- Fixes a swing-arm lamp to plastered masonry over a flush outlet box, and holds it level.
- Datum: box centre on the wall; x right, y up, z into the room.
- Box screws: 3.2 mm, at x = ±30. The box may sit 10° crooked. It must not carry the lamp.
- The wall opening is 68 mm across; screws in 6 mm plugs must stay outside it. Supply wires come through the middle.
- The lamp's back is a flat 100 mm disc, to be held at z = 20 on two M4 studs at x = ±40, with bought spacers round them. The studs are self-clinching, pressed into 4 mm holes in the bracket with their heads flush at the wall.
- Worst load: 40 N down, 489 mm from the wall, so 19.6 N m that tips the disc's lower edge toward the wall.
- Room: a round cover, 108 mm inside.
- 20,000 a year.

The tipping moment needs a support low on the disc and fixings clear of the box. I stamp the bracket from 2 mm S355, bend up two rests and zinc plate it.

The rests are 36 mm wide and reach z = 20 at y = ±45, under the disc's edge. The lower one takes the push and the studs take the pull. With 18 mm spacers on the 2 mm sheet, the studs support the disc at the same height.

Four 4.8 mm holes at x = ±40, y = ±21 lie 45 mm from the centre, outside the opening. The upper pair is 62 mm above the lower bend, so each screw is pulled with 19.6 N m / 62 mm / 2, about 160 N.

The box screws run in 3.6 mm arc slots that allow 12° each way for levelling. A 44 mm hole passes the wires. The tapered ends keep the bracket inside the cover, and their corners are rounded to 5 mm.

The part in FreeCAD (millimetres):

```python
"""Bracket."""

import math

import FreeCAD as App
import Part
from FreeCAD import Vector

STUD_X = 40
STUD_D = 4
BRACKET_L, BRACKET_END, BRACKET_T, BRACKET_CORNER, SUPPLY_HOLE = 96, 48, 2, 5, 44
REST_Y, REST_W, SPACER_L = 45, 36, 18  # the lamp's disc stands on two bent-up rests and two spacers
BOX_X, BOX_HOLE, BOX_ARC = 30, 3.6, 24  # 60 mm centres of a DIN 49073 outlet box, in arc slots for levelling
PLUG_Y, PLUG_HOLE = 21, 4.8  # four screws in 6 mm wall plugs, outside the box, carry the lamp
REST_H, WEB_Y = BRACKET_T + SPACER_L, REST_Y - 2 * BRACKET_T


def edges_at(shape, x, z):
    """Edges whose midpoint lies at height z and at x or -x."""
    return [
        e for e in shape.Edges
        if abs(abs(e.CenterOfMass.x) - x) < 1e-4 and abs(e.CenterOfMass.z - z) < 1e-4
    ]


def arc_slot(radius, angle, width, middle=0):
    def point(r, degrees, along=0):
        a = math.radians(degrees)
        return Vector(r * math.cos(a) - along * math.sin(a), r * math.sin(a) + along * math.cos(a), 0)

    start, end = middle - angle / 2, middle + angle / 2
    inner, outer = radius - width / 2, radius + width / 2
    arcs = [
        Part.Arc(point(outer, start), point(outer, middle), point(outer, end)),
        Part.Arc(point(outer, end), point(radius, end, width / 2), point(inner, end)),
        Part.Arc(point(inner, end), point(inner, middle), point(inner, start)),
        Part.Arc(point(inner, start), point(radius, start, -width / 2), point(outer, start)),
    ]
    wire = Part.Wire([arc.toShape() for arc in arcs])
    return Part.Face(wire).extrude(Vector(0, 0, BRACKET_T))


outline = [
    (REST_W / 2, -WEB_Y), (BRACKET_L / 2, -BRACKET_END / 2), (BRACKET_L / 2, BRACKET_END / 2),
    (REST_W / 2, WEB_Y), (-REST_W / 2, WEB_Y), (-BRACKET_L / 2, BRACKET_END / 2),
    (-BRACKET_L / 2, -BRACKET_END / 2), (-REST_W / 2, -WEB_Y),
]
web = Part.Face(Part.makePolygon([Vector(x, y, 0) for x, y in outline + outline[:1]]))
web = web.extrude(Vector(0, 0, BRACKET_T))
web = web.makeFillet(BRACKET_CORNER, edges_at(web, BRACKET_L / 2, BRACKET_T / 2))

inside = Part.makeBox(
    REST_W, 2 * (REST_Y - BRACKET_T), SPACER_L,
    Vector(-REST_W / 2, -(REST_Y - BRACKET_T), BRACKET_T),
)
inside = inside.makeFillet(BRACKET_T, edges_at(inside, 0, BRACKET_T))
rests = Part.makeBox(REST_W, 2 * REST_Y, REST_H, Vector(-REST_W / 2, -REST_Y, 0))
rests = rests.makeFillet(2 * BRACKET_T, edges_at(rests, 0, 0)).cut(inside)

holes = [Part.makeCylinder(SUPPLY_HOLE / 2, BRACKET_T)]
for x in (-STUD_X, STUD_X):
    for y in (-PLUG_Y, PLUG_Y):
        holes.append(Part.makeCylinder(PLUG_HOLE / 2, BRACKET_T, Vector(x, y, 0)))
    holes.append(Part.makeCylinder(STUD_D / 2, BRACKET_T, Vector(x, 0, 0)))

result = web.fuse(rests).removeSplitter()
result = result.makeFillet(BRACKET_CORNER, edges_at(result, REST_W / 2, REST_H))
for hole in holes:
    result = result.cut(hole)
result = result.cut(arc_slot(BOX_X, BOX_ARC, BOX_HOLE))
result = result.cut(arc_slot(BOX_X, BOX_ARC, BOX_HOLE, middle=180))

Part.show(result)
```
